This is the outer corner panel of a pod's body, from the top of a hump at 512 mm to a seam at 910 mm, and it also has to show a light signal. In distance from the pod's middle, distance left of the centreline and height, it meets the fixed band round the open doorway at 684/437/517, 733/452/662 and 577/413/910, and the nose and inner lining at 800/280/517, 849/280/662 and 608/326/910. The hump's top is flat as far as 668 mm from the pod's middle and then falls away outward in a 262 mm radius, so the panel's foot comes down to about 484 mm at the nose. The panel hangs on a 25 mm steel tube inside, from 640/383/517 to 527/358/910, which may be 2 mm out of place. On the way the tube bends twice, with a 100 mm radius; the corners of its middle line are at 640/381/545 and 705/373/672. A translucent lens shaped like an arrowhead, 1.6 mm thick, between 545 and 775 mm height, is glued to the outside, half sunk. A 2 W lamp sits on the tube at 750 mm. Make two, for outdoor damp and a 30 K swing.

The panel curves both ways and carries a fine recess, and there are just two. Printed PA12 gives all of that in one piece, with no tool; outside it is filled and painted.

The skin is 3 mm thick. The lens lies in a recess 0.9 mm deep, of which 0.1 is glue, with 0.2 to 0.3 mm of play round its outline. Behind it, windows let the lamp's light through. A ledge stays under the lens's rim for gluing: it is drawn 2.5 mm wide in the side view, which leaves about 2 mm along the slanting skin at the arrow's tip. Four bridges, 6 mm wide, cross the windows and tie the tongue inside the arrow to the rest of the panel.

Two webs reach inward to saddles round the tube. They leave 3 mm for a polyurethane bead, set by an 8 mm pip, which absorbs the tube's error and the difference in growth. The pip ends 0.15 mm from the tube, so where the tube stands nearer, the pip is trimmed at the trial fit; at 2 mm of error that leaves 1 mm of bead. The foot clears the hump by 0.5 mm.

The part in build123d (millimetres):

```python
"""Quarter left."""

import functools
import math
from build123d import *

WALL = 3  # printed and formed panels
BOND, BEAD, PIP_D, PIP_GAP = 0.1, 3, 8, 0.15
HUMP_R = 262
HUMP_Z = 250
HUMP_IN, HUMP_OUT = 351, 930  # faces toward the floor and toward the end
BODY_Y = 499
HOOP = [
    (541, 470, 432, 0, 124, 430, 237, 372, 241, 280, 149, 280, 69, 345),
    (562, 517, 437, 0, 122, 437, 233, 363, 238, 280, 130, 280, 62, 345),
    (582, 565, 443, 0, 122, 443, 232, 352, 238, 280, 113, 280, 58, 345),
    (602, 615, 449, 0, 121, 449, 231, 341, 238, 280, 98, 280, 52, 345),
    (611, 662, 452, 0, 122, 452, 231, 330, 238, 280, 89, 280, 49, 345),
    (601, 706, 451, 0, 121, 451, 226, 313, 230, 280, 99, 280, 51, 345),
    (579, 750, 447, 0, 119, 445, 199, 307, 197, 282, 116, 282, 51, 344),
    (547, 800, 439, 0, 116, 434, 168, 324, 162, 298, 113, 298, 51, 343),
    (508, 855, 430, 0, 112, 422, 147, 346, 142, 320, 107, 319, 50, 340),
    (468, 910, 422, 0, 109, 413, 144, 351, 140, 326, 107, 323, 50, 335),
    (422, 972, 414, 6, 97, 397, 130, 341, 127, 316, 97, 313, 45, 328),
    (373, 1035, 405, 13, 85, 381, 117, 330, 114, 304, 88, 301, 40, 322),
    (323, 1095, 396, 20, 75, 365, 107, 318, 105, 292, 80, 290, 35, 315),
    (298, 1112, 392, 40, 70, 361, 110, 317, 112, 284, 70, 283, 30, 311),
    (264, 1122, 391, 62, 64, 365, 95, 320, 101, 280, 50, 280, 20, 309),
    (217, 1127, 393, 80, 56, 370, 85, 322, 91, 280, 32, 280, 12, 308),
    (145, 1130, 395, 88, 55, 372, 84, 322, 90, 280, 26, 280, 9, 308),
    (72, 1131, 395, 90, 55, 372, 84, 322, 90, 280, 25, 280, 9, 308),
    (0, 1131, 395, 90, 55, 372, 84, 322, 91, 280, 25, 280, 9, 308),
]
FOOT = 0
WAIST = 9
CREST = 18
SEAM, SEAM_ROWS = 0.5, 0.008  # half the gap between panels: along the hoop in mm, across it in rows
BAND_CREASE, BAND_CROWN, BAND_RETURN, REVEAL = 0.36, 6, 12, 50
SADDLE_ROWS, BAND_SADDLE_ROWS = 0.14, 0.3  # half a saddle's width, in rows; the band's are wider, since people hold on to it
CORE_D = 25
CORE = [(640, 478), (640, 545), (705, 672), (335, 1166)]  # its foot and corners (x, z)
CORE_Y, CORE_LEAN = 385, 3.6  # at its foot
LAMP_Y, LAMP_WAY = 440, (0.8, 1, 0)  # the light strip is drawn at this y, as seen from the way that it faces
LAMP = [(660, 775), (778, 775), (919, 668), (752, 545), (670, 545)]  # its edges (x, z)
LAMP_INNER = [(655, 761), (748, 761), (865, 668), (740, 556), (665, 556)]
LAMP_T, LAMP_R = 0.8, 42  # it lies so deep in the skin, and stands as proud
LAMP_LEDGE, LAMP_BRIDGE = 2.5, 6  # round and across the windows behind it
LAMP_BRIDGES = (580, 630, 690, 745)


def side_plane(y):
    """Sketch in (x, z) at y; its normal points to -y."""
    return Plane.XZ.offset(-y)


def face_of(edges):
    return Face(Wire(edges))


def across(face, y0, y1):
    """A face drawn in (x, z), extruded from y0 to y1."""
    return Solid.extrude(side_plane(y0) * face, (0, y1 - y0, 0))


def slab(x0, x1, y0, y1, z0, z1):
    return Solid.make_box(x1 - x0, y1 - y0, z1 - z0, Plane((x0, y0, z0)))


def rod(d, start, way, length):
    return Solid.make_cylinder(d / 2, length, Plane(origin=start, z_dir=way))


def eased(points, runs):
    """Edges along a polygon whose corners are eased over the given run."""
    edges, last = [], points[0]
    for before, corner, after, run in zip(points, points[1:], points[2:], runs):
        a, b = corner + (before - corner).normalized() * run, corner + (after - corner).normalized() * run
        edges += [Edge.make_line(last, a), Edge.make_bezier(a, corner, b)]
        last = b
    return edges + [Edge.make_line(last, points[-1])]


def eased_face(points, run):
    points = [Vector(*p) for p in points]
    return face_of(eased(points, [run] * len(points)) + [Edge.make_line(points[-1], points[0])])


def inset(points, depths):
    """An open polygon in XY with each side moved to its left by its depth."""
    normals = [Vector(0, 0, 1).cross(b - a).normalized() for a, b in zip(points, points[1:])]
    moved = [points[0] + normals[0] * depths[0]]
    for p, m, n, c, d in zip(points[1:], normals, normals[1:], depths, depths[1:]):
        mean, cos = (c + d) / 2, m.dot(n)
        if cos > 0.7:
            moved.append(p + (m + n) * (mean / (1 + cos)))
        else:
            moved.append(p + (m * (c - cos * d) + n * (d - cos * c)) / (1 - cos * cos))
    return moved + [points[-1] + normals[-1] * depths[-1]]


def barrel(x0, x1, z, r, low):
    """Two upright sides, two quarter circles about (x0, z) and (x1, z), and a flat top."""
    q = r * math.sqrt(0.5)
    p = [(x0 - r, low), (x0 - r, z), (x0, z + r), (x1, z + r), (x1 + r, z), (x1 + r, low)]
    return Wire([Edge.make_line(p[0], p[1]), Edge.make_three_point_arc(p[1], (x0 - q, z + q), p[2]), Edge.make_line(p[2], p[3]),
                 Edge.make_three_point_arc(p[3], (x1 + q, z + q), p[4]), Edge.make_line(p[4], p[5]), Edge.make_line(p[5], p[0])])


def hump_outline(less=0, swell=0, low=0):
    return barrel(HUMP_IN + HUMP_R - swell, HUMP_OUT - HUMP_R, HUMP_Z, HUMP_R - less, low)


def hump(less=0, swell=0):
    return across(Face(hump_outline(less, swell)), -BODY_Y, BODY_Y)


def hoop_row(s):
    """The hoop's sizes between two rows, on a smooth curve through all of them."""
    k = min(max(int(s), 0), CREST - 1)
    t, a, b = s - k, HOOP[k], HOOP[k + 1]

    def slope(i, j):
        before, after = (HOOP[m + 1][j] - HOOP[m][j] for m in (max(i - 1, 0), min(i, CREST - 1)))
        return 2 * before * after / (before + after) if before * after > 0 else 0

    return [(1 + 2 * t) * (1 - t) ** 2 * a[j] + t * (1 - t) ** 2 * slope(k, j) + t * t * (3 - 2 * t) * b[j] + t * t * (t - 1) * slope(k + 1, j)
            for j in range(len(a))]


@functools.cache
def hoop_section(s, panel):
    """The plane of a section, and the corners of one panel in it: the lime "band", the silver "cover" or the black "trim"."""
    x, z, y, tilt, *rest = hoop_row(s)
    plane = Plane(origin=(x, 0, z), x_dir=(math.cos(math.radians(tilt)), 0, math.sin(math.radians(tilt))),
                  z_dir=(-math.sin(math.radians(tilt)), 0, math.cos(math.radians(tilt))))
    edge, (seam, ridge, window, back, inner) = Vector(0, y), (Vector(*rest[k:k + 2]) for k in range(0, 10, 2))
    reveal = Vector(0.2 * seam.X - 4, y - REVEAL)
    hem = edge + (reveal - edge).normalized() * BAND_RETURN
    crease = edge + (seam - edge) * BAND_CREASE + Vector(0, BAND_CROWN)
    crown = (seam + ridge) / 2 + Vector(0, 0, 1).cross(ridge - seam) * 0.065
    corners = {"band": [seam, crease, edge, hem], "cover": [window, ridge, crown, seam], "trim": [hem, reveal, inner, back, window]}[panel]
    for end, near in ((0, 1), (-1, -2)):
        corners[end] += (corners[near] - corners[end]).normalized() * SEAM
    return plane, corners


def hoop_layer(s, panel, depth):
    """The panel's corners at a depth under its skin, measured square to the skin."""
    plane, corners = hoop_section(s, panel)
    (p0, c0), (p1, c1) = hoop_section(s - 0.3, panel), hoop_section(s + 0.3, panel)
    depths = []
    for k in range(len(corners) - 1):
        run = plane.to_local_coords(p1.from_local_coords((c1[k] + c1[k + 1]) / 2)) - plane.to_local_coords(p0.from_local_coords((c0[k] + c0[k + 1]) / 2))
        normal = Vector(0, 0, 1).cross(corners[k + 1] - corners[k]).normalized()
        depths.append(depth * min(math.hypot(1, run.dot(normal) / run.Z), 1.7))
    corners = inset(corners, depths)
    if panel == "trim":  # ends against the inside of the cover
        run = corners[-1] - corners[-2]
        corners[-1] -= run * ((corners[-1].X - hoop_layer(s, "cover", WALL)[1][0].X + 2.6 * SEAM) / run.X)
    else:  # band and cover are mitred
        end, near = (0, 1) if panel == "band" else (-1, -2)
        corners[end] += (corners[near] - corners[end]).normalized() * (0.42 * depth)
    return plane, corners


def hoop_wire(s, panel, top, bottom, past=0):
    shares = {"band": (0.12, 0.3), "cover": (0.4, 0.45), "trim": (0.4, 0.3, 0.3)}[panel]
    sides = []
    for depth in (top, bottom):
        plane, p = hoop_layer(s, panel, depth)
        runs = [share * min((b - a).length, (c - b).length) for a, b, c, share in zip(p, p[1:], p[2:], shares)]
        p[-1] += (p[-1] - p[-2]).normalized() * past
        sides.append((p, eased(p, runs)))
    (outer, outside), (inner, inside) = sides
    return plane * Wire([*outside, Edge.make_line(outer[-1], inner[-1]), *reversed(inside), Edge.make_line(inner[0], outer[0])])


def hoop_skin(panel, first, last, top=0, bottom=WALL, past=0):
    """The layer between two depths; past runs it on over the panel's last edge."""
    count = round(2 * (last - first))
    return Solid.make_loft([hoop_wire(first + (last - first) * k / count, panel, top, bottom, past) for k in range(count + 1)])


def core_point(x, z):
    return Vector(x, CORE_Y - (z - CORE[0][1]) * math.tan(math.radians(CORE_LEAN)), z)


CORE_POINTS = [core_point(x, z) for x, z in CORE] + [core_point(-x, z) for x, z in reversed(CORE)]


def saddle(s, panel):
    """A web from one side of the panel to its bead on the hoop core, with a pip in the middle."""
    side, shares = {"band": (0, (0.3, 0.66)), "cover": (2, (0.5, 0.85)), "trim": (2, (0.32, 0.6)) if s < 14 else (1, (0.42, 0.68))}[panel]
    wires, centre_line = [], []
    reach = BAND_SADDLE_ROWS if panel == "band" else SADDLE_ROWS
    for row in (s - reach, s + reach):
        plane, corners = hoop_layer(row, panel, WALL / 2)
        leg = 1 if s < 4 else 2 if s < 14 else 3
        a, b = CORE_POINTS[leg:leg + 2]
        p, q = plane.to_local_coords(a), plane.to_local_coords(b)
        centre = p + (q - p) * (p.Z / (p.Z - q.Z))
        u, v = (corners[side] + (corners[side + 1] - corners[side]) * f for f in shares)
        half = Vector(0, 0, 1).cross((u + v) / 2 - centre).normalized() * (CORE_D / 2)
        wires.append(plane * Wire.make_polygon([u, v, centre + half, centre - half]))
        centre_line.append([plane.from_local_coords(point) for point in (centre, (u + v) / 2)])
    axis, (start, end) = (b - a).normalized(), ((p + q) / 2 for p, q in zip(*centre_line))
    along_core = (end - start).dot(axis)
    out = end - start - axis * along_core
    foot = start + axis * (along_core * (CORE_D / 2 + BEAD) / out.length)
    room = lambda gap: rod(CORE_D + 2 * gap, a, axis, (b - a).length)
    return (Solid.make_loft(wires, ruled=True) - room(BEAD)) + (rod(PIP_D, foot, out, CORE_D / 2 + BEAD + 0.5) - room(PIP_GAP))


def hoop_panel(panel, first, last, saddles, foot=None, both=False):
    """One length of a panel with its saddles; foot is the hump that it stands on; both continues it past the middle of the roof."""
    with BuildPart() as piece:
        add(hoop_skin(panel, first, last))
        for s in saddles:
            add(saddle(s, panel))
        if foot:
            add(foot, mode=Mode.SUBTRACT)
        if both:
            mirror(about=Plane.YZ)
    return piece.part


def lamp_prism(grow=0):
    face, way = eased_face(LAMP, LAMP_R) - eased_face(LAMP_INNER, 0.85 * LAMP_R), Vector(LAMP_WAY)
    return Solid.extrude(Pos(way * 25) * side_plane(LAMP_Y).location * (offset(face, grow) if grow else face).face(), way * -140)


@functools.cache
def make_quarter_left():
    """Silver cheek of the cowl."""
    recess = hoop_skin("cover", 0.7, 7.4, -1, LAMP_T + BOND, 3) & lamp_prism(0.3)
    bridges = [slab(0, HUMP_OUT, 0, BODY_Y, z - LAMP_BRIDGE / 2, z + LAMP_BRIDGE / 2) for z in LAMP_BRIDGES]
    windows = (hoop_skin("cover", 0.7, 7.4, -2, WALL + 1, -12) & lamp_prism(-LAMP_LEDGE)) - bridges
    with BuildPart() as piece:
        add(hoop_panel("cover", FOOT, WAIST - SEAM_ROWS, (2.88, 8.3), hump(-SEAM)))
        add(recess, mode=Mode.SUBTRACT)
        add(windows, mode=Mode.SUBTRACT)
    return piece.part


result = make_quarter_left()
```
